Each end of an air cylinder, 65 mm square outside, is closed by one of these against 10 bar; 6,000 are needed a year. From the bore's axis, the end face has a 46.2 mm mouth, a 49.2 mm counterbore 2.6 deep for a 45 x 2 O-ring, and four M5 threads 11 deep on a 51 mm square for M5 x 16 socket screws, each passing a brass sleeve 5.5 x 7 x 6.5 in the part. An air slot opens 5 mm inside the face and must stay free, and a rubber plug 27 mm to one side and 7.8 mm off the centre line has to be held in; outward there is room for 35 mm, at -20 to 80 °C.

PBT-GF30 keeps a useful part of its stiffness at 80 °C and comes from the mould finished and coloured. Air pushes with π x 49.2² ÷ 4 x 1.0 MPa = 1,900 N, or 475 N a screw.

A flat plastic plate would bulge, so the cap is a dome 27 mm high with eight ribs, 2 mm thick at their edges and about 19 mm deep, filleted into the crown. Outside the pressure cup it is cored out to keep the walls even.

The 45.9 mm spigot backs the O-ring with 17 percent squeeze and is 3.5 mm long, short of the air slot. Screw heads sit on the brass sleeves 6.5 mm above the joint, so the preload does not creep away. Four short pairs of ribs reach the joint face, and one of them backs the plug; the cap therefore fits either end.

The model, in FreeCAD:

```python
"""End cap."""

import math

import FreeCAD as App
import Part
from FreeCAD import Vector

DRAFT = 1
SIDE = 65
MOUTH_D = 46.2
CAP_SCREW_PITCH = 51
PASSAGE = Vector(-27, -7.8, 0)
PLUG_SEAT_D = 4.5
CAP_H, CAP_CORNER = 27, 6.8
CAP_FLANK = [(42, 4.5), (36.3, 14.3), (29.5, 25.3)]  # radius, height
DIMPLE_D, DIMPLE_DEPTH = 16, 4
CAP_SEAT, CAP_SCOOP_D = 6.5, 11
SLEEVE_D = 7
SLEEVE_FIT = 0.08
CAP_SPIGOT_D, CAP_SPIGOT_L, CUP_BORE, CUP_D = MOUTH_D - 0.3, 3.5, 42.6, 50.4
CAP_WALL, CAP_RIB, CAP_RIBS, CAP_RIB_AT, CAP_FILLET = 3, 2, 8, 4, 1.5
CUP_DEPTH, PLUG_RIB = 23, 3
ORIGIN, UP = Vector(0, 0, 0), Vector(0, 0, 1)


def polar(radius, angle):
    return Vector(radius * math.cos(math.radians(angle)), radius * math.sin(math.radians(angle)), 0)


def towards(start, target, distance):
    """The point at a distance from start, on the way to target."""
    return start + (target - start).normalize() * distance


def arc(centre, start, end):
    """The shorter arc about a centre."""
    middle = towards(centre, (start + end) * 0.5, (start - centre).Length)
    return Part.Arc(start, middle, end).toShape()


def slab(outline, height, taper=DRAFT, edge=0):
    """An outline raised from z = 0 with draft, its top edge rounded.

    The outline is a function that gives the wire drawn in by a distance.
    """
    top = outline(height * math.tan(math.radians(taper))).translated(Vector(0, 0, height))
    part = Part.makeLoft([outline(0), top], True, True)
    if edge:
        part = part.makeFillet(edge, [e for e in part.Edges if e.CenterOfMass.z > height - 0.01])
    return part


def circle(d):
    return lambda inset: Part.Wire([Part.makeCircle(d / 2 - inset)])


def rectangle(length, width):
    def outline(inset):
        x, y = length / 2 - inset, width / 2 - inset
        return Part.makePolygon([Vector(-x, -y, 0), Vector(x, -y, 0), Vector(x, y, 0), Vector(-x, y, 0),
                                 Vector(-x, -y, 0)])
    return outline


def cap_outline(side):
    """A square with chamfered corners, all its vertices rounded."""
    def outline(inset):
        far = side / 2 - 1.5
        near = side / 2 - CAP_CORNER - 1.5 * math.tan(math.radians(22.5))
        centres = [(far, near), (near, far), (-near, far), (-far, near),
                   (-far, -near), (-near, -far), (near, -far), (far, -near)]
        ends = []
        for i, (x, y) in enumerate(centres):
            centre = Vector(x, y, 0)
            ends.append((centre, centre + polar(1.5 - inset, 45 * i), centre + polar(1.5 - inset, 45 * i + 45)))
        edges = []
        for i, (centre, start, end) in enumerate(ends):
            edges += [Part.makeLine(ends[i - 1][2], start), arc(centre, start, end)]
        return Part.Wire(edges)
    return outline


def turned(*points):
    """A profile of (radius, z) revolved about Z."""
    corners = [Vector(r, 0, z) for r, z in points]
    return Part.Face(Part.makePolygon(corners + corners[:1])).revolve(ORIGIN, UP, 360)


def cap_dome(wall=0):
    """The cap's outer form, or the room a wall's thickness inside it."""
    foot, bend, brow = [Vector(r - wall * 0.6, 0, z - wall) for r, z in CAP_FLANK]
    flank = Part.Arc(foot, bend, brow).toShape().Curve
    lip = Vector(DIMPLE_D / 2 + wall, 0, CAP_H - wall)
    chord = brow - lip
    crest = (lip + brow) * 0.5 + Vector(-chord.z, 0, chord.x).normalize() * 0.25
    crown = Part.Arc(lip, crest, brow).toShape().Curve
    floor = CAP_H - DIMPLE_DEPTH - wall
    heel = Vector(lip.x - 0.3, 0, floor)

    # rounding of 3 between crown and flank
    r1, r2 = crown.Radius - 3, flank.Radius - 3
    span = flank.Center - crown.Center
    along = (r1 ** 2 - r2 ** 2 + span.Length ** 2) / (2 * span.Length)
    brow_centre = (towards(crown.Center, flank.Center, along)
                   + Vector(span.z, 0, -span.x).normalize() * math.sqrt(r1 ** 2 - along ** 2))
    flank_end = towards(flank.Center, brow_centre, flank.Radius)
    crown_end = towards(crown.Center, brow_centre, crown.Radius)

    # roundings of 1.5 at the dimple's lip and floor
    rise = (lip - heel).normalize()
    out = Vector(rise.z, 0, -rise.x)
    start = heel + out * 1.5
    offset = start - crown.Center
    b = offset.dot(rise)
    lip_centre = start + rise * (math.sqrt(b ** 2 - offset.dot(offset) + (crown.Radius - 1.5) ** 2) - b)
    crown_start = towards(crown.Center, lip_centre, crown.Radius)
    lip_end = lip_centre - out * 1.5
    heel_centre = heel - out * 1.5 + rise * (1.5 * (1 + out.z) / rise.z)
    heel_start = heel_centre + out * 1.5
    heel_end = Vector(heel_centre.x, 0, floor)

    edges = Part.makePolygon([heel_end, Vector(0, 0, floor), ORIGIN, Vector(foot.x, 0, 0), foot]).Edges
    edges += [
        arc(flank.Center, foot, flank_end),
        arc(brow_centre, flank_end, crown_end),
        arc(crown.Center, crown_end, crown_start),
        arc(lip_centre, crown_start, lip_end),
        Part.makeLine(lip_end, heel_start),
        arc(heel_centre, heel_start, heel_end),
    ]
    dome = Part.Face(Part.Wire(edges)).revolve(ORIGIN, UP, 360)
    side = SIDE - 2 * wall
    dome = dome.common(slab(cap_outline(side), CAP_H + 1, 0.6)).Solids[0]
    # the edges where the flank meets the sides
    rim = [e for e in dome.Edges
           if all(v.Z > 0.1 and math.hypot(v.X, v.Y) > side / 2 - 0.5 for v in e.Vertexes)]
    return dome.makeFillet(1, rim)


half_pitch = CAP_SCREW_PITCH / 2
screws = [Vector(x, y, 0) for x in (-half_pitch, half_pitch) for y in (-half_pitch, half_pitch)]
lean, scoop, hole = 0.25, CAP_SCOOP_D / 2, (SLEEVE_D - SLEEVE_FIT) / 2

# cored out round the pressure cup and the bosses
boss = turned((0, 0), (scoop + lean, 0), (scoop + 2.5, CAP_SEAT), (scoop + 3, CAP_H), (0, CAP_H))
solids = [Part.makeCone(CUP_D / 2, CUP_D / 2 + lean, CAP_H)]
solids += [boss.translated(p) for p in screws]
rib = slab(rectangle(2 * PLUG_SEAT_D, PLUG_RIB), CAP_H, -0.6)
for i in range(4):
    for y in (PASSAGE.y, -PASSAGE.y):  # one of these backs the plug
        solids.append(rib.translated(Vector(-PASSAGE.x, y, 0)).rotated(ORIGIN, UP, 90 * i))
room = cap_dome(CAP_WALL).cut(solids)


def pocket(inset):
    """The outline between two ribs, centred on +X."""
    outer, inner, corner = CUP_BORE / 2 - lean, DIMPLE_D / 2 + CAP_RIB, CAP_FILLET + 0.7
    half = 180 / CAP_RIBS
    outer_at = half - math.degrees(math.asin((CAP_RIB / 2 + corner) / (outer - corner)))
    inner_at = half - math.degrees(math.asin((CAP_RIB / 2 + corner) / (inner + corner)))
    c1, c2 = polar(outer - corner, outer_at), polar(inner + corner, inner_at)
    side = polar(corner - inset, half + 90)
    p1, p2, p3, p4 = polar(outer - inset, outer_at), c1 + side, c2 + side, polar(inner + inset, inner_at)
    d1, d2, q1, q2, q3, q4 = [Vector(p.x, -p.y, 0) for p in (c1, c2, p1, p2, p3, p4)]
    return Part.Wire([
        arc(ORIGIN, q1, p1),
        arc(c1, p1, p2),
        Part.makeLine(p2, p3),
        arc(c2, p3, p4),
        arc(ORIGIN, p4, q4),
        arc(d2, q4, q3),
        Part.makeLine(q3, q2),
        arc(d1, q2, q1),
    ])


# deep ribs carry the crown
deep = slab(pocket, CUP_DEPTH, 0.6, CAP_FILLET)
pockets = [deep.rotated(ORIGIN, UP, (i + 0.5) * 360 / CAP_RIBS) for i in range(CAP_RIBS)]

cap = cap_dome().cut(room)
cap = cap.cut(slab(circle(CUP_BORE), CAP_RIB_AT))
cap = cap.cut(pockets)
cap = cap.cut(slab(circle(DIMPLE_D), CAP_H - DIMPLE_DEPTH - CAP_WALL, 0.6, CAP_FILLET))
screw = turned((0, 0), (hole, 0), (hole, CAP_SEAT), (scoop, CAP_SEAT), (scoop + 0.4, CAP_H), (0, CAP_H))
cap = cap.cut([screw.translated(p) for p in screws])
spigot = turned((CUP_BORE / 2, 0), (CUP_BORE / 2 + 0.1, -CAP_SPIGOT_L), (CAP_SPIGOT_D / 2 - 0.4, -CAP_SPIGOT_L),
                (CAP_SPIGOT_D / 2, 0.6 - CAP_SPIGOT_L), (CAP_SPIGOT_D / 2, 0))
cap = cap.fuse(spigot).removeSplitter()

result = cap
Part.show(result)
```
